Two of these carry a 15.3 kg quadcopter on its skids, and in a level landing at 1.5 m/s, with the rotors still carrying the weight, each must take up 8.6 J, half in each leg, and spring back. Taking the middle of its top as datum, it is gripped 77 mm to each side by clamps 10 mm long with a 16 mm bore, 13.3 mm below the hull's flat belly, and its feet enter 16.2 mm sockets on skids whose axes run 334.7 mm to each side and 326.7 mm below; each foot meets its skid 28.6 mm further from the aircraft's centre than the top, in a socket that leans 9.8 degrees along the skid and ends 9 mm short of the skid's axis. It lives outdoors among stones and wet grass, and 600 are made a year.

The leg is a spring, and the energy it can store goes with the square of its yield stress. That points to 7075-T6: a 16 x 1.2 mm tube, bent soft, then hardened and painted.

With 192 mm³ and 460 MPa, a foot 253 mm outside its clamp can push with about 350 N. If the clamps held the tube still, the foot would then have travelled only about 21 mm, which stores 3.6 J, against 4.3 J needed. But they can't: each stands on two 6 mm spacers with an M3 bolt through each, and even the strongest such bolts, which yield at 5.5 kN, hold only 2 x 5.5 kN x 3 mm = 33 N m of the 88 N m in the tube. The other 55 N m bend the top between the clamps, which adds about 1 J to each leg, or up to 2.8 J if the clamps tilt freely. So each leg stores 4.6 to 6.4 J and springs back. The tilting pulls hard on the clamps' bolts, so check them after such a landing.

The top is straight for 96 mm to each side, past the clamps. Three easy bends follow on each side: 32 degrees at 100 mm radius, 24 at 200 and 22 at 260. The last is turned 27 degrees about the tube, which carries the foot outward along the skid and gives it the socket's lean. The tube has no holes, so nothing starts a crack where it bends most.

The model, in build123d:

```python
"""Leg arch."""

from build123d import *

ARM_Z = 403
HULL_WALL = 1.5
FLOOR = -47
LEG_D, LEG_WALL = 16, 1.2
LEG_TOP = 96
LEG_BENDS = ((100, 32, 46, 0), (200, 24, 32, 0), (260, 22, None, -27))
SADDLE, SADDLE_GAP = (28, 10, 10), 0.6  # two halves squeeze the undrilled tube
LEG_SPACER = (3.2, 6, 4.5)  # it takes the bolt's force through the skin to the frame
SLEEVE_D = 32
TEE_SEAT = 9
DOUBLER_Z = FLOOR + HULL_WALL
SADDLE_H = SADDLE[2] + SADDLE_GAP / 2
LEG_Z = DOUBLER_Z - LEG_SPACER[2] - SADDLE_H
SKID_Z = SLEEVE_D / 2


def leg_path():
    """From the middle of the arch to one foot: each bend's start, middle and end, then the foot on the skid's axis and the heading there."""
    point, heading, toward, bends = Vector(0, LEG_TOP, 0), Vector(0, 1, 0), Vector(0, 0, -1), []
    for radius, angle, straight, turn in LEG_BENDS:
        toward = toward.rotate(Axis((0, 0, 0), heading), turn)
        pivot = Axis(point + toward * radius, heading.cross(toward))
        bends.append([pivot.position + (point - pivot.position).rotate(Axis((0, 0, 0), pivot.direction), angle * f) for f in (0, 0.5, 1)])
        heading, toward = (v.rotate(Axis((0, 0, 0), pivot.direction), angle) for v in (heading, toward))
        point = bends[-1][2] + heading * (straight or (SKID_Z - ARM_Z - LEG_Z - bends[-1][2].Z) / heading.Z)
    return bends, point, heading


LEG_ARCS, FOOT, FOOT_WAY = leg_path()

tip = FOOT - FOOT_WAY * TEE_SEAT
with BuildPart() as arch:
    with BuildLine() as path:
        point = Vector(0, 0, 0)
        for start, middle, end in LEG_ARCS:
            Line(point, start)
            ThreePointArc(start, middle, end)
            point = end
        Line(point, tip)
    with BuildSketch(Plane.XZ):
        Circle(LEG_D / 2)
        Circle(LEG_D / 2 - LEG_WALL, mode=Mode.SUBTRACT)
    sweep(path=path.wire())
    mirror(about=Plane.XZ)

result = arch.part
```
